- One of two like plates that form the stick of a tabletop excavator arm; 10,000 a year.
- Datum: the hinge to the boom; x toward the bucket, y up.
- M3 pivots: boom hinge at x = 0, cylinder rod at -35, bucket hinge at 101, all at y = 0.
- Two spacers with tabs 7 x 3 mm, lengthwise along x, at x = -18 and 84.
- Stops in the boom meet this plate's lower edge, 6.5 mm below the pivot line.
- A syringe flange passes 6.9 mm above that line near x = 69.
- This plate has to stop the bucket when shut. A flat face of the bucket then runs at 63 degrees below the stick's line, 1.5 mm to the front of the hinge's centre, starting 8 mm from it. It presses with about 10 N.
- The rod pushes with up to 18 N, shared by both plates.
- Thickness up to 3.25 mm.

The stops fix the lower edge at 6.5 mm, and the flange leaves hardly more above, so the plate is a straight strip 13 mm wide and 149 mm long. I laser-cut it from 3 mm plywood.

Half the rod's push at a 35 mm lever gives 315 N mm at the boom hinge. Across the 3.2 mm hole the section modulus is 83 mm³, so the stress is 3.8 MPa.

The bucket stop is part of the outline: a toe 6 mm wide that reaches 14 mm from the bucket hinge along the shut bucket's face. It is short and stubby, and 10 N near its tip bends it with only about 3 MPa. No extra piece has to be glued on.

The spacer slots are 7.15 x 3.15 mm for glue. The ends have R4.5 corners. A spare 3.2 mm hole lies 16.5 mm ahead of the boom hinge.

The model, in build123d:

```python
"""Stick side."""

from build123d import *

T = 3
TAB_PLAY = 0.15  # a slot is this much over its tab, and white glue fills it
PIN_HOLE = 3.2
CORNER = 2
EYE_R = 4.5
LINK_TAB = 7
LINK_W = 13
STICK_L, STICK_TAIL, STICK_SPARE = 101, 35, 16.5
SPACER_XS = (-18, 84)
TOE_L, TOE_W = 14, 6  # from the bucket's hinge into its mouth: the bucket shuts against it
EAR_SLAT = (8, 3)  # the top slat's edge, from the hinge
BUCKET_ANGLE = -51
RANGES = {"slew": (-40, 25), "boom": (-70, 2), "stick": (-35, 38), "bucket": (-12, 73.5)}


def mortise(along, across=T, rotation=0, play=TAB_PLAY):
    """The slot that takes a tab or a flange."""
    with BuildSketch(mode=Mode.PRIVATE) as slot:
        Rectangle(along + play, across + play, rotation=rotation)
    return slot.sketch


shut = BUCKET_ANGLE + RANGES["bucket"][0]
with BuildPart() as side:
    with BuildSketch() as outline:
        with Locations(((STICK_L - STICK_TAIL) / 2, 0)):
            Rectangle(STICK_L + STICK_TAIL + LINK_W, LINK_W)
        fillet(outline.vertices(), EYE_R)
        with Locations(Location((STICK_L, 0), shut) * Pos(0, EAR_SLAT[1] - T / 2)):  # the toe meets the top slat
            RectangleRounded(TOE_L, TOE_W, CORNER, align=(Align.MIN, Align.MAX))
        with Locations(*[(x, 0) for x in (-STICK_TAIL, 0, STICK_SPARE, STICK_L)]):
            Circle(PIN_HOLE / 2, mode=Mode.SUBTRACT)
        with Locations(*[(x, 0) for x in SPACER_XS]):
            add(mortise(LINK_TAB), mode=Mode.SUBTRACT)
    extrude(amount=T)

result = side.part
```
